Please design the upper rear cover of an enclosed liquid handling cell. It closes the back above the work deck and carries two clear panes. Measure x from the machine's left side and z from the deck's top.

- Frame: posts 40 mm wide, centred at x = 75, 830 and 1,975, each with M4 threads at z = 50, 360 and 660. A sill (z = 110 to 150) and a header (z = 687 to 727) lie flush with their rear faces.
- Neighbouring covers: the side covers end at x = 38 and x = 2,012 and are 730 high. The band below ends at z = -1. Seams are 1 mm.
- Panes: 580 x 438 x 4 mm, corners 60 mm, taped to the inside, centred at x = 458 and 1,202, z = 384. Each needs a lap of at least 10 mm all round.

The frame is welded, so its threads stray a little. Surfaces are wiped with 70% ethanol. We build 40 a year.

A cover with two window openings, 40 times a year, suits laser-cut sheet, which needs no tooling. I use 1.5 mm DC01 steel, powder coated against the wiping.

The sheet is 1,972 x 730 mm, which leaves the 1 mm seams at both sides and below. Posts, sill and header keep it from bowing inwards, but outwards only screws hold it. Screws in the posts alone would leave 1,145 mm free between the middle and right posts, and a push on the pane from inside could bow it out there. So the sheet has six more holes, at x = 452, 1,212 and 1,593, z = 130 and 707. I ask the frame's designer for six M4 threads to match, three in the sill and three in the header. Counting those in the posts, the screws are at most 382 mm apart along both tubes, and folded edges would add bends without being needed.

Each opening is 550 x 408 mm with 45 mm corners. The pane laps it by 15 mm all round, corners included, which is 5 more than the tape needs. The pane's lower edge then still stands 15 mm above the sill, so it doesn't foul the tube.

Fifteen 5.2 mm holes take M4 screws. They allow 0.6 mm of shift each way, so the sheet can be set to even seams on a frame whose threads aren't exactly in place. The button heads, 7.6 mm wide, still cover the holes.

The model, in build123d:

```python
"""Rear wall, drawn in its place in the machine: x from the left side, y from the front, z from the floor. The deck's top is at z = 900."""

from math import asin, degrees
from build123d import *

BALL_BEARING_SLIDE_DEEP = 12.7  # thickness, from cabinet to drawer
BALL_BEARING_SLIDE_T = 1.2  # steel thickness
BALL_BEARING_SLIDE_CX = [37, 293, 549]  # screw holes of the cabinet rail, back from the front end
BALL_BEARING_SLIDE_DX = [35, 300, 565]  # screw holes of the drawer rail, back from the front end
PLANETARY_GEAR_MOTOR_PCD = 28  # bolt circle
W, D, H = 2050, 1230, 1630
T = 1.5  # covers and doors, bent at an inside radius of one thickness
CORNER = 95
REAR_LAP = 38  # the side covers wrap this far round the back
SEAM = 1
LOOSE_M4 = 5.2  # lets a cover be set on the welded frame
Z_DECK, SKIN, PLATE = 900, 1.5, 8  # stainless skin on an aluminium plate
Z_PLATE = Z_DECK - SKIN - PLATE
MULLION = 96
BAY = (W - 2 * CORNER - 2 * MULLION) / 3
BAYS = [CORNER + BAY / 2 + i * (BAY + MULLION) for i in range(3)]
MULLIONS = [x + (BAY + MULLION) / 2 for x in BAYS[:2]]
TUBE = 40
BEAM = 80
INSET = 30
HALF = TUBE / 2
CASTOR_H, BOSS_H, PAIR = 60, 12, 36
Z_FRAME = CASTOR_H + BOSS_H
Z_FLOOR, Z_BEAM = Z_FRAME + TUBE, Z_PLATE - BEAM
Z_SKIRT, Z_BAND = Z_FRAME - T, Z_BEAM - T
Y_FRONT, Y_REAR = INSET + HALF, D - T - HALF
LEGS = [INSET + HALF, *[x + s * PAIR for x in MULLIONS for s in (-1, 1)], W - INSET - HALF]
CROSS_BEAMS = [LEGS[0], W / 2 - 560, W / 2, W / 2 + 560, LEGS[-1]]
LEG_HOLES = [200, 720]
FLOOR_T = 2
Z_SHELF = Z_FLOOR + FLOOR_T
Z_ROOF = H - 2 * T
Z_RAIL = Z_ROOF - TUBE
OPENING = (CORNER, 1565)
X_MID = sum(OPENING) / 2
POSTS = [OPENING[0] - HALF, OPENING[1] + HALF, W - CORNER + HALF]
REAR_POSTS = [POSTS[0], X_MID, POSTS[2]]
Y_POST, Y_HEAD = 64, 84
Y_CONSOLE = Y_POST + BEAM / 2
Z_SILL = 1030
FILTER = 875
FILTER_Y = 625
FILTER_FRAME = FILTER + TUBE + 10
FILTER_RAILS = [(W - FILTER_FRAME) / 2, (W + FILTER_FRAME) / 2]
LUG = (30, 30, 4)
WINDOW_R = 45
REAR_WINDOW, REAR_WINDOWS_AT = (550, 408), [(X_MID + s * 372, 1284) for s in (-1, 1)]
LIFT = 520
BUMPER_T = 2
Z_LIFT = Z_DECK + BUMPER_T + LIFT
SLIDE_DEEP, SLIDE_T = BALL_BEARING_SLIDE_DEEP, BALL_BEARING_SLIDE_T
Y_SLIDE = 43
Z_SLIDE = 1575
STILE_T = 2
STILE_END = 6
EAR_H = 50
Z_STILE = Z_LIFT + STILE_END
CABLE_XS = [OPENING[0] + SLIDE_DEEP + STILE_T / 2, OPENING[1] - SLIDE_DEEP - STILE_T / 2]
PITCH_R = 20
Y_FORK = 73
Z_FORK = Z_STILE + EAR_H - 8
FORK_W = 10
Y_AXLE = 1110
BLOCK_H = 19
BLOCK_HOLES = 56
Z_AXLE = Z_RAIL - BLOCK_H
Y_WEIGHT = Y_AXLE + PITCH_R
GUIDE_LUG_R = 70
GUIDE_LUG_T = 3
X_MOTOR, BRACKET_T = 1650, 3
HOOD_YS = (130, 1120)
Y_LAMP, LAMP_HOLES = FILTER_Y - FILTER_FRAME / 2, 640
Z_PORTS = 967
X_COVER = 1621
X_SERVICE = 1751
COVER = (74, 72, 15)
COVER_HOLES = 60
SERVICE_HOLES = 24
BOARD, BOARD_HOLES, STANDOFF_H = (260, 110, 1.6), (125, 100, 3, 2), 12
NEST_FLOOR = 10
NEST_HOLES = 60
NESTS = [Pos(380 + 142 * i, 700, Z_DECK) for i in range(3)]
Y_COLUMN = 1030
COLUMN_T = 5
NOZZLE_AT = (139, 930, 1050)
NOZZLE_HOLES = 26
NOZZLE_ARM_T = 6
X_NOZZLE_AXIS = 188
SLIDER_HOLES = (-47, -32)
PIPETTE_AT = (252, 975, 1097)  # the end of its tip cone, parked; the arm takes it to tips, vessels and chute
Z_SOCKETS = (1160, 1230, 1347)  # behind the column: into the nozzle axis, out of it, and into the charger
CLAMP_AT, CLAMP_H, CLAMP_T = (1830, 500), 100, 6  # body clamp for uncapping
TRACK_W = 140
CARRIAGE_H = 42
TRACK_FOOT = 4
WASHER_T = 1.6
ARM_X, ARM_Y = 966, 850
PEDESTAL_H = 58
PEDESTAL_FLANGE = 8
PEDESTAL_PCD = 86
UPPER_ARM, FOREARM, SHOULDER_TILT, ELBOW_BEND, WRIST_TURN = 350, 310, 18, 89, 34
TOOL_PCD = 50  # ISO 9409-1-50-4-M6
JAW_Z = 80
JAW_X = 15
JAW_HOLES = (13, 24)
FINGER_FOOT = 8
Y_BACKPLATE = Y_REAR - HALF - FLOOR_T
SUPPLY_AT = (1750, 330)
CONTROLLER_AT = (1795, 580)
GUARD_XS = (1625, W - 4)
Y_GUARD = 1050
PUMP_AT = (580, 460)
UP, DOWN, LEFT, RIGHT, FRONT, BACK = (0, 0, 1), (0, 0, -1), (-1, 0, 0), (1, 0, 0), (0, -1, 0), (0, 1, 0)
CUT = Mode.SUBTRACT


def seats(xs, ys, zs, way):
    """A grid of places whose z axes point one way."""
    return [Plane((x, y, z), z_dir=way).location for x in xs for y in ys for z in zs]


def circle_of(place, pcd, start=45):
    return [place * Rot(Z=start + 90 * i) * Pos(pcd / 2, 0) for i in range(4)]


def about(middle, span):
    return [middle - span / 2, middle + span / 2]


def on_front(x, z, y=0):
    return Pos(x, y, z) * Rot(X=90)


def on_side(y, z, x=W):
    return Plane((x, y, z), BACK, RIGHT).location


FLIP = Rot(X=180)
JAMBS = [(OPENING[0], RIGHT), (OPENING[1], LEFT)]
SLIDES = [Plane((x, Y_SLIDE, Z_SLIDE), UP, way).location for x, way in JAMBS]
FORKS = [Pos(x, Y_FORK, Z_FORK) * Rot(Z=180 * i) for i, x in enumerate(CABLE_XS)]
FORK_PIN = on_side(0, 0, FORK_W / 2)
BLOCK_XS = POSTS[:2] + FILTER_RAILS[:1]
GUIDE_LUGS = [Pos(x, Y_WEIGHT, Z_SHELF + GUIDE_LUG_T) for x in CABLE_XS]
GUIDE_LUGS += [Pos(x, Y_WEIGHT, Z_BEAM - GUIDE_LUG_T) * Rot(Z=degrees(asin((beam - x) / GUIDE_LUG_R))) * Rot(Y=180) for x, beam in zip(CABLE_XS, CROSS_BEAMS[::3])]
MOTOR = on_side(Y_AXLE, Z_AXLE, X_MOTOR) * FLIP
BOARD_AT = Plane((1780, T + STANDOFF_H, 1400), LEFT, BACK).location
STANDOFFS = [BOARD_AT * hole for hole in GridLocations(*BOARD_HOLES)]
NOZZLE_AXIS = Pos(X_NOZZLE_AXIS, Y_COLUMN, NOZZLE_AT[2] + NOZZLE_ARM_T)
CARRIAGE = Pos(ARM_X, ARM_Y, Z_DECK)
PEDESTAL = CARRIAGE * Pos(Z=CARRIAGE_H)
ARM_BASE = PEDESTAL * Pos(Z=PEDESTAL_H)
TURRET = ARM_BASE * Pos(Z=24)
SHOULDER = TURRET * Pos(Z=76) * Rot(Y=-SHOULDER_TILT)
ELBOW = SHOULDER * Pos(Z=UPPER_ARM) * Rot(Y=-ELBOW_BEND)
WRIST = ELBOW * Pos(Z=FOREARM) * Rot(Y=SHOULDER_TILT + ELBOW_BEND)
HAND_OFFSET = Pos(-56, 58, -80)
HAND = WRIST * HAND_OFFSET * Rot(Z=WRIST_TURN)
TOOL_OFFSET = on_front(0, -34, -50)
TOOL = HAND * TOOL_OFFSET
GRIPPERS = [TOOL, Plane((*CLAMP_AT, Z_DECK + CLAMP_H), FRONT, LEFT).location]
JAWS = [place * Rot(Z=turn) * Pos(JAW_X, 0, JAW_Z) for place in GRIPPERS for turn in (0, 180)]
SIDE_YS = [150, 590, 1030]
SCREWS = {
    "Floor screw": ("ISO7380 M4x10", seats([LEGS[i] for i in (0, 1, 4, 5)], [120, 1070], [Z_SHELF], UP)),
    "Backplate screw": ("ISO7380 M4x10", seats(LEGS[4:], [Y_BACKPLATE], LEG_HOLES, FRONT)),
    "Supply screw": ("ISO7380 M4x6", seats(about(SUPPLY_AT[0], 150), [Y_REAR - HALF], about(SUPPLY_AT[1], 50), BACK)),
    "Controller screw": ("ISO7380 M4x10", seats(about(CONTROLLER_AT[0], 260), [Y_REAR - HALF], about(CONTROLLER_AT[1], 160), BACK)),
    "Pump screw": ("ISO7380 M4x6", seats(about(PUMP_AT[0], 85), about(PUMP_AT[1] + 70, 100), [Z_SHELF + 2], UP)),
    "Deck screw": ("ISO10642 M4x16", seats(CROSS_BEAMS, [110, 630, 1140], [Z_DECK - SKIN], UP)),
    "Lug screw": ("ISO4762 M6x12", seats(POSTS, [Y_CONSOLE + 18], [Z_DECK + LUG[2]], UP) + seats(REAR_POSTS, [Y_REAR - HALF - 18], [Z_DECK + LUG[2]], UP)),
    "Track screw": ("ISO4762 M6x14", seats([390, 830, 1270, 1710], about(ARM_Y, TRACK_W - 16), [Z_DECK + TRACK_FOOT + WASHER_T], UP)),
    "Pedestal screw": ("ISO4017 M5x16", circle_of(PEDESTAL * Pos(Z=PEDESTAL_FLANGE), PEDESTAL_PCD)),
    "Arm screw": ("ISO4017 M5x16", circle_of(ARM_BASE * Pos(Z=-PEDESTAL_FLANGE) * FLIP, PEDESTAL_PCD, 0)),
    "Gripper screw": ("ISO4762 M6x16", [seat for place in GRIPPERS for seat in circle_of(place * Pos(Z=10), TOOL_PCD)]),
    "Finger screw": ("ISO4762 M4x16", [jaw * Pos(x, 0, FINGER_FOOT) for jaw in JAWS for x in JAW_HOLES]),
    "Clamp screw": ("ISO4762 M6x14", seats([CLAMP_AT[0] + 40], about(CLAMP_AT[1], 50), [Z_DECK + CLAMP_T], UP)),
    "Nest screw": ("ISO10642 M5x20", [nest * Pos(0, y, NEST_FLOOR) for nest in NESTS for y in about(0, NEST_HOLES)]),
    "Column screw": ("ISO7380 M5x12", seats([118, 148], [Y_COLUMN + 28], [Z_DECK + COLUMN_T], UP)),
    "Sill screw": ("ISO7380 M4x10", seats([CORNER + COLUMN_T], [Y_COLUMN + 28], [Z_SILL], RIGHT)),
    "Guard screw": ("ISO7380 M4x6", seats([1680, 1930], [Y_GUARD - 11], [Z_SHELF + T], UP) + seats([GUARD_XS[0] - 11], [Y_BACKPLATE - T], [330, 410], FRONT)),
    "Guide screw": ("ISO7380 M4x10", [lug * Pos(Y=-GUIDE_LUG_R) for lug in GUIDE_LUGS]),
    "Fork screw": ("ISO7380 M5x10", [fork * FORK_PIN for fork in FORKS]),
    "Charger screw": ("ISO7380 M4x12", seats([PIPETTE_AT[0]], [Y_COLUMN + COLUMN_T], about(Z_SOCKETS[2], 80), BACK)),
    "Axis screw": ("ISO7380 M4x12", seats([X_NOZZLE_AXIS], [Y_COLUMN + COLUMN_T], [1100, 1290], BACK)),
    "Slider screw": ("ISO4762 M4x16", [NOZZLE_AXIS * Pos(Y=y, Z=-NOZZLE_ARM_T) * FLIP for y in SLIDER_HOLES]),
    "Nozzle screw": ("ISO4762 M4x16", seats(about(NOZZLE_AT[0], NOZZLE_HOLES), [NOZZLE_AT[1]], [NOZZLE_AT[2] + NOZZLE_ARM_T], UP)),
    "Bearing screw": ("ISO4762 M6x16", seats(BLOCK_XS, about(Y_AXLE, BLOCK_HOLES), [Z_RAIL - 6], DOWN)),
    "Motor screw": ("ISO4762 M3x8", circle_of(MOTOR * Pos(Z=BRACKET_T), PLANETARY_GEAR_MOTOR_PCD)),
    "Bracket screw": ("ISO7380 M4x10", seats([X_MOTOR + 20, X_MOTOR + 45], [Y_REAR - HALF - BRACKET_T], [Z_RAIL + HALF], FRONT)),
    "Slide screw": ("wafer M4x6", [slide * Pos(-s, 0, SLIDE_T) for slide in SLIDES for s in BALL_BEARING_SLIDE_CX]),
    "Stile screw": ("wafer M4x6", [slide * Pos(LIFT - s, 0, SLIDE_DEEP - SLIDE_T) * FLIP for slide in SLIDES for s in BALL_BEARING_SLIDE_DX[:2]]),
    "Lamp screw": ("ISO7380 M4x10", seats(about(W / 2, LAMP_HOLES), [Y_LAMP], [Z_RAIL - 2], DOWN)),
    "Filter screw": ("ISO7380 M4x12", seats(FILTER_RAILS, about(FILTER_Y, 700), [Z_ROOF + T + 4], UP)),
    "Hood screw": ("ISO7380 M4x10", seats(FILTER_RAILS, [HOOD_YS[0] - 14, HOOD_YS[1] + 14], [H], UP)),
    "Fascia screw": ("ISO7380 M4x10", seats([X_MID - 600, X_MID, X_MID + 600], [Y_HEAD], [H], UP)),
    "Panel screw": ("ISO7380 M4x10", seats([1650, 1930], [Y_HEAD], [H], UP) + seats([1650, 1930], [Y_FRONT], [Z_DECK + T], UP)),
    "Board screw": ("ISO7045 M3x6", [place * Pos(Z=BOARD[2]) for place in STANDOFFS]),
    "Cover screw": ("ISO7045 M3x16", seats(about(X_COVER, COVER_HOLES), [3 - COVER[2]], [Z_PORTS], FRONT)),
    "Socket screw": ("ISO7045 M3x6", seats(about(X_SERVICE, SERVICE_HOLES), [0], [Z_PORTS], FRONT)),
    "Console screw": ("ISO7380 M4x10", seats(POSTS[1:], [Y_CONSOLE + T], [1000, 1500], BACK)),
    "Band screw": ("ISO7380 M4x10", seats([x for bay in BAYS for x in about(bay, 400)], [Y_FRONT], [Z_BAND], DOWN)),
    "Skirt screw": ("ISO7380 M4x10", seats([LEGS[0], LEGS[-1]], SIDE_YS, [Z_SKIRT, Z_BAND - T], DOWN)),
    "Side screw": ("ISO7380 M4x10", seats([POSTS[0], POSTS[2]], SIDE_YS, [H], UP) + seats([17, W - 17], SIDE_YS, [Z_DECK + T], UP)),
    "Rear panel screw": ("ISO7380 M4x10", seats([LEGS[i] for i in (0, 1, 4, 5)], [D], LEG_HOLES, BACK)),
    "Rear band screw": ("ISO7380 M4x10", seats(CROSS_BEAMS, [D], [Z_BEAM + BEAM / 2], BACK)),
    "Rear wall screw": ("ISO7380 M4x10", seats(REAR_POSTS, [D], [950, 1260, 1560], BACK)
                        + seats([452, 1212, 1593], [D], [Z_SILL, Z_RAIL + HALF], BACK)),  # those in sill and header keep the sheet from bowing outwards
}
AT = {name.removesuffix(" screw"): places for name, (_, places) in SCREWS.items()}


def block(xs, ys, zs, mode=Mode.ADD):
    with Locations((sum(xs) / 2, sum(ys) / 2, sum(zs) / 2)):
        Box(*[abs(b - a) for a, b in (xs, ys, zs)], mode=mode)


def slab(size, z0, z1, r=0, at=Pos(), mode=Mode.ADD):
    with BuildSketch(Plane(at).offset(z0)) as outline:
        RectangleRounded(*size[:2], r) if r else Rectangle(*size[:2])
    extrude(outline.sketch, z1 - z0, mode=mode)


def drill(places, d, depth=18):
    with Locations(*places):
        Cylinder(d / 2, depth, align=(Align.CENTER, Align.CENTER, Align.MAX), mode=CUT)


z0 = Z_DECK
z1 = H
screws = AT["Rear wall"]
windows = REAR_WINDOWS_AT

with BuildPart() as sheet:
    block((REAR_LAP + SEAM, W - REAR_LAP - SEAM), (D - T, D), (z0, z1))
    drill(screws, LOOSE_M4)
    for at in windows:
        slab(REAR_WINDOW, 0, T, WINDOW_R, on_front(*at, D), CUT)

result = sheet.part
```
